Four small spray booms hang under a drone, and each needs a centre that splits its supply between two nozzles and holds the boom to its stem. From the centre of this part, two 12.7 mm tubes leave in line to left and right, their ends 9 mm out; a 15.9 mm upright stem, which carries no liquid, ends 9.5 mm above; and a hose elbow with an M6 thread, 5 mm long, seats 13 mm to one side, square to both. The liquid is at 3 bar with farm chemicals in it, and crops push the boom about on its rubber mount. Production is 1,200 a year.

Three sockets and a port in one body would need much machining, so at 1,200 a year I mould it. PA6 with 30 % glass gives stiff sockets round the bonded tubes.

The tool opens along the hose port; three slides form the two tube sockets and the stem's cup. The tube sockets are 17 mm deep and widen from 12.74 to 13.06 mm, so the slides draw out and adhesive has room. The cup is 18.5 mm deep. Walls round the sockets are 2.4 to 2.6 mm, even enough to cool without deep sinks.

A passage of about 11.7 mm joins the two tubes. A solid floor between it and the cup keeps liquid out of the stem.

The M6 port is tapped after moulding, which saves an unscrewing core, and its drill breaks through into the passage.

CAD program (build123d, mm):

```python
"""Yoke tee."""

import math
from collections import namedtuple
from build123d import *

X = Vector(1, 0, 0)
Y = Vector(0, 1, 0)
BOTH = (1, -1)
PITCH = {3: 0.5, 4: 0.7, 5: 0.8, 6: 1.0, 8: 1.25}  # ISO metric coarse
YOKE_D = 12.7
STEM_D = 15.875
TEE_L, TEE_D, TEE_NECK, TEE_NECK_D, TEE_STOP, TEE_PORT, TEE_FLOOR = 52, 18, 28, 21, 9, 13, 9.5
Bore = namedtuple("Bore", "at along d depth tap thread")


def tapped(at, along, size, thread, depth=None):
    """A tapped hole; a blind one is drilled three pitches past its thread."""
    return Bore(Vector(at), Vector(along), round(size - PITCH[size], 1), depth or thread + 3 * PITCH[size], size, thread)


def rod(at, along, d, length, mode=Mode.ADD):
    add(Solid.make_cylinder(d / 2, length, Plane(Vector(at), z_dir=Vector(along))), mode=mode)


def drill(holes):
    """Drills the holes, each with its 118 degree point; threads stand at their major diameter."""
    tools = []
    for hole in holes:
        r = hole.d / 2
        mouth = [(hole.tap / 2, 0), (hole.tap / 2, hole.thread), (r, hole.thread)] if hole.tap else [(r, 0)]
        outline = [(0, 0), *mouth, (r, hole.depth), (0, hole.depth + r / math.tan(math.radians(59)))]
        section = Face(Wire.make_polygon([(u, 0, v) for u, v in outline]))
        tools.append(Plane(hole.at, z_dir=hole.along) * Solid.revolve(section, 360, Axis.Z))
    add(tools, mode=Mode.SUBTRACT)


def turned(outline, on=Plane.XY, mode=Mode.ADD):
    """Revolves (radius, height) points about the plane's normal."""
    add(on * Solid.revolve(Face(Wire.make_polygon([(r, 0, z) for r, z in outline])), 360, Axis.Z), mode=mode)


TEE_RUN = [(0, 0), (5.8, 0), (5.9, TEE_STOP), (YOKE_D / 2 + 0.02, TEE_STOP), (YOKE_D / 2 + 0.18, TEE_L / 2), (0, TEE_L / 2)]
TEE_CUP = [(0, TEE_FLOOR), (STEM_D / 2 + 0.02, TEE_FLOOR), (STEM_D / 2 + 0.2, TEE_NECK), (0, TEE_NECK)]
TEE_HOLE = tapped((0, TEE_PORT, 0), -Y, 6, 10, 12)


def tee_moulding():
    with BuildPart() as part:
        rod((-TEE_L / 2, 0, 0), X, TEE_D, TEE_L)
        turned([(0, TEE_FLOOR - 3), (TEE_NECK_D / 2, TEE_FLOOR - 2), (TEE_NECK_D / 2, TEE_NECK), (0, TEE_NECK)])
        turned([(0, 0), (6.3, 0), (6, TEE_PORT), (0, TEE_PORT)], Plane((0, 0, 0), z_dir=Y))
        for end in BOTH:
            turned(TEE_RUN, Plane((0, 0, 0), z_dir=end * X), Mode.SUBTRACT)
        turned(TEE_CUP, mode=Mode.SUBTRACT)
        turned([(0, 7.5), (1.9, 7.5), (2, TEE_PORT), (0, TEE_PORT)], Plane((0, 0, 0), z_dir=Y), Mode.SUBTRACT)
    return part.part


with BuildPart() as part:
    add(tee_moulding())
    drill([TEE_HOLE])

result = part.part
```
